- Carries a striking plate at the rear of a rail trolley, so that the next trolley meets it before the drive motor.
- Datum: the point on the frame's sloping flange where the buffer's top begins, at the flange's outer edge. The flange is 100 mm wide and falls rearward at 45°; its face ends 98 mm down the slope from the datum.
- A cross plate lies on the same flange and ends 65 mm inward of the outer edge. Stay outside it.
- Striking plate: 76 mm wide, 100 mm high. Its near face is 386 mm behind the datum; its centre is 40 mm below and 30 mm inward.
- Load: 27 kN along the rails, half the drive's peak push.
- Outdoors, rain and salt air.
- 20 a year.

The push runs straight along the rails, so a plain length of rolled section does the job. I use 80 × 60 × 8 mm S355 angle, sawn to length.

The 60 mm leg lies flat on top and leaves 5 mm to the cross plate. The 80 mm leg hangs at the inner side, and both fit behind the striking plate. The section has 1,056 mm², so 27 kN gives 26 MPa. The push is 14 mm off the angle's centroid both sideways and in height. With that bending the outer edge of the top leg sees about 110 MPa, still under a third of the steel's 355 MPa.

The root is sawn at 45° to lie on the flange. The top is therefore 386 mm long and the lower edge 306 mm. The mitre is 113 mm long, and its last 15 mm hang free past the flange's end. The other 98 mm give a long weld line down the slope without a separate foot. An angle also stays open to rain and paint, which a closed box would not.

The part in build123d (millimetres):

```python
"""Near rear buffer, from the top of its root at the inner side, 60 mm inward of the datum.

x runs rearward, y outward and z down.
"""

import math
from build123d import *

FLANGE_T = 12
BUFFER_ANGLE = (60, 80, 8)
REAR_BUFFER_X = 1075
REAR_BUFFER_Z = 386
TAIL = (750, 308)


def outline(points, plane=Plane.XY):
    with BuildSketch(plane) as sketch:
        Polygon(*[p[:2] for p in points], align=None)
        for x, y, size in (p for p in points if len(p) == 3):
            corner = sketch.vertices().sort_by_distance((x, y, 0))[0]
            if size > 0:
                fillet(corner, size)
            else:
                chamfer(corner, -size)
    return sketch.sketch


REAR_BUFFER_ROOT = sum(TAIL) + FLANGE_T * math.sqrt(2) - REAR_BUFFER_Z
length = REAR_BUFFER_X - REAR_BUFFER_ROOT
hand = 1

w, h, t = BUFFER_ANGLE
with BuildPart() as bar:
    extrude(outline([(0, 0), (w, 0), (w, t), (t, t), (t, h), (0, h)], Plane.YZ), amount=hand * length)
    split(bisect_by=Plane(origin=(0, 0, 0), z_dir=(hand, 0, -1)))

result = bar.part
```
